This crank turns on the end of a lift shaft and raises one corner of a robot's deck by 40 mm in half a turn. The shaft end is 20 mm in diameter, with a 6 mm key, 14 mm long, that stands 2.5 mm proud. The crank carries a ground pin with a 10.025 mm press seat, whose roller takes up to 2.7 kN. It rests against a spacer on the shaft, and a yoke passes 18 mm outside that spacer. The crank mustn't creep along the shaft. 800 a year are wanted, and all must have the same throw.

Half a turn for 40 mm means a throw of 20 mm, and a torque of 2.7 kN × 20 mm = 54 Nm. The crank is milled from C45, 16 mm thick, which leaves 2 mm to the yoke. Both bores are reamed in one set-up, so every crank gets the same throw.

With bores of 20 and 10 mm on a 20 mm throw, only 5 mm of metal stands between them. The keyway therefore points away from the pin. The key bears on 14 × 2.5 mm, and 54 Nm at a 10 mm radius presses it with about 155 MPa, which C45 stands.

The hub has a radius of 19 mm and the eye one of 13 mm, joined by straight flanks. An M6 set screw comes in over the key, presses on it and keeps the crank in place. The bores have 0.5 mm chamfers to lead in shaft and pin.

CAD program (build123d, mm):

```python
"""Crank."""

import math
from collections import namedtuple
from functools import cache
from build123d import *

BEARING_BORE = 20
THROW = 20
CRANK_THICK = 16
CRANK_HUB = 19
CRANK_EYE = 13
CRANK_PIN_D = 10
PITCH = {3: 0.5, 4: 0.7, 5: 0.8, 6: 1.0, 8: 1.25, 10: 1.5}
Key = namedtuple("Key", "wide high deep long")  # DIN 6885; deep: the keyway in the shaft
CRANK_KEY = Key(6, 6, 3.5, 14)
KEY_PLAY = 0.3  # over the key, in a hub
UP = (0, 0, 1)
RIGHT = (-1, 0, 0)


def outline(points, plane=Plane.XY):
    """A face through the corners (u, v) or (u, v, radius)."""
    ends = []
    for before, here, after in zip(points[-1:] + points[:-1], points, points[1:] + points[:1]):
        p, radius = Vector(here[:2]), here[2] if len(here) > 2 else 0
        a, b = (Vector(before[:2]) - p).normalized(), (Vector(after[:2]) - p).normalized()
        half = math.radians(a.get_angle(b)) / 2
        reach = radius / math.tan(half)
        ends.append((p + a * reach, p + (a + b).normalized() * (radius / math.sin(half) - radius) if radius else None, p + b * reach))
    edges = []
    for (start, middle, end), following in zip(ends, ends[1:] + ends[:1]):
        if middle is not None:
            edges.append(Edge.make_three_point_arc(start, middle, end))
        if (following[0] - end).length > 1e-6:
            edges.append(Edge.make_line(end, following[0]))
    face = Face(Wire(edges))
    return plane * (face if face.normal_at().Z > 0 else -face)


def window(u0, u1, v0, v1, radius=0, plane=Plane.XY):
    return outline([(u0, v0, radius), (u1, v0, radius), (u1, v1, radius), (u0, v1, radius)], plane)


def place(origin, z=UP, x=None):
    return Plane(origin, x_dir=x, z_dir=z).location


def block(x0, x1, y0, y1, z0, z1, radius=0, mode=Mode.ADD):
    extrude(window(x0, x1, y0, y1, radius, Plane.XY.offset(z0)), z1 - z0, mode=mode)


Hole = namedtuple("Hole", "at along d depth thread sink point pitch", defaults=(0, 0, False, 0))


def tapped(at, along, m, depth, pitch=None):
    return Hole(at, along, m, depth, depth, pitch=pitch or PITCH[m])


def drill(holes):
    tools = []
    for h in holes:
        r, core = h.d / 2, (h.d - h.pitch) / 2
        side = [(h.sink / 2, 0), (r, h.sink / 2 - r)] if h.sink else [(r, 0)]
        side += [(r, h.thread), (core, h.thread), (core, h.depth), (0, h.depth + 0.6 * core)] if h.point else [(r, h.depth), (0, h.depth)]
        tools.append(place(h.at, h.along) * Solid.revolve(outline([(0, 0), *side], Plane.XZ), 360, Axis.Z))
    add(tools, mode=Mode.SUBTRACT)


def key_top(key, d):
    return d / 2 - key.deep + key.high


def keyway(key, d, z0, z1):
    """The keyway in a hub along z, on its +x side."""
    block(0, key_top(key, d) + KEY_PLAY, -key.wide / 2, key.wide / 2, z0, z1, mode=Mode.SUBTRACT)


CRANK_SET_HOLE = tapped((CRANK_HUB, 0, CRANK_THICK / 2), RIGHT, 6, CRANK_HUB - BEARING_BORE / 2)


@cache
def make_crank():
    """The keyway points to +x, the pin stands at -x."""
    lean = math.asin((CRANK_HUB - CRANK_EYE) / THROW)
    hub, eye = [(x - r * math.sin(lean), r * math.cos(lean)) for x, r in ((0, CRANK_HUB), (-THROW, CRANK_EYE))]
    with BuildPart() as crank:
        with BuildSketch():
            with BuildLine():
                ThreePointArc(hub, (CRANK_HUB, 0), (hub[0], -hub[1]))
                Line((hub[0], -hub[1]), (eye[0], -eye[1]))
                ThreePointArc((eye[0], -eye[1]), (-THROW - CRANK_EYE, 0), eye)
                Line(eye, hub)
            make_face()
        extrude(amount=CRANK_THICK)
        drill([Hole((x, 0, 0), UP, d, CRANK_THICK) for x, d in ((0, BEARING_BORE), (-THROW, CRANK_PIN_D))])
        chamfer([e for e in crank.edges().filter_by(GeomType.CIRCLE) if e.is_closed], 0.5)
        keyway(CRANK_KEY, BEARING_BORE, 0, CRANK_THICK)
        drill([CRANK_SET_HOLE])
    return crank.part


result = make_crank()
```
